The skip of a small dumper turns on a cradle above a steel table. Should its bearings wear or the load hang far out, a few fixed supports must catch the cradle before it tilts noticeably. Design that support. The table's top and the cradle's flat underside are 7.5 mm apart, and the cradle must normally pass over without touching. The cradle is of painted stainless 304. An M2 x 6 screw comes up from below through 3 mm of sheet. Two supports stand only 5.2 mm apart between centres. Each may be pressed with 60 N while the cradle slides across it. There are four on a machine, 800 a year, in sand and damp.

The gap decides the height. At 7.1 mm the post leaves 0.4 mm under the cradle, enough to pass freely and little enough to catch a tilt early.

The closest pair limits the diameter to 5.2 mm, so I take 5 mm. The top edge has a 0.6 mm chamfer, on which a tilted cradle rides up instead of catching. The flat that remains is 3.8 mm wide, and 60 N spread over all of it is 60 / 11.3 = 5.3 MPa. A tilted cradle bears on the flat's edge first, so the pressure there is far higher until the edge has worn in.

It is turned from stainless 303 bar, which cuts and taps easily and needs no paint on a rubbing face. The cradle is stainless too, and once its paint has rubbed off the two can gall. A dry PTFE film on the post's top lowers that risk, where grease would hold the sand; a post that scores is replaced by one of brass. The M2 hole is blind and 5.5 mm deep, and a bottoming tap cuts about 4.5 mm of full thread in it. The screw uses 3 mm of that, and the closed top gives the cradle an unbroken surface to slide on.

CAD program (CadQuery, mm):

```python
"""Anti-tip post."""

import cadquery as cq

THICK = 2
M2 = 2
TABLE_Z = 40.5
TABLE_TOP = TABLE_Z + THICK
SUPPORT_D = 5
POST_THREAD = 5.5
SPINDLE_Z = (37, 50)
CRADLE_Z = SPINDLE_Z[1]
SIDE_PLAY = 0.4  # between the post's top and the cradle


def turned(profile):
    """A round piece about z from its half section, as (diameter, z)."""
    return (
        cq.Workplane("XZ")
        .polyline([(d / 2, z) for d, z in profile])
        .close()
        .revolve(360, (0, 0), (0, 1))
    )


top = CRADLE_Z - SIDE_PLAY - TABLE_TOP

result = turned([(M2, 0), (SUPPORT_D, 0), (SUPPORT_D, top - 0.6), (SUPPORT_D - 1.2, top), (0, top), (0, POST_THREAD + 0.3), (M2, POST_THREAD)])
```
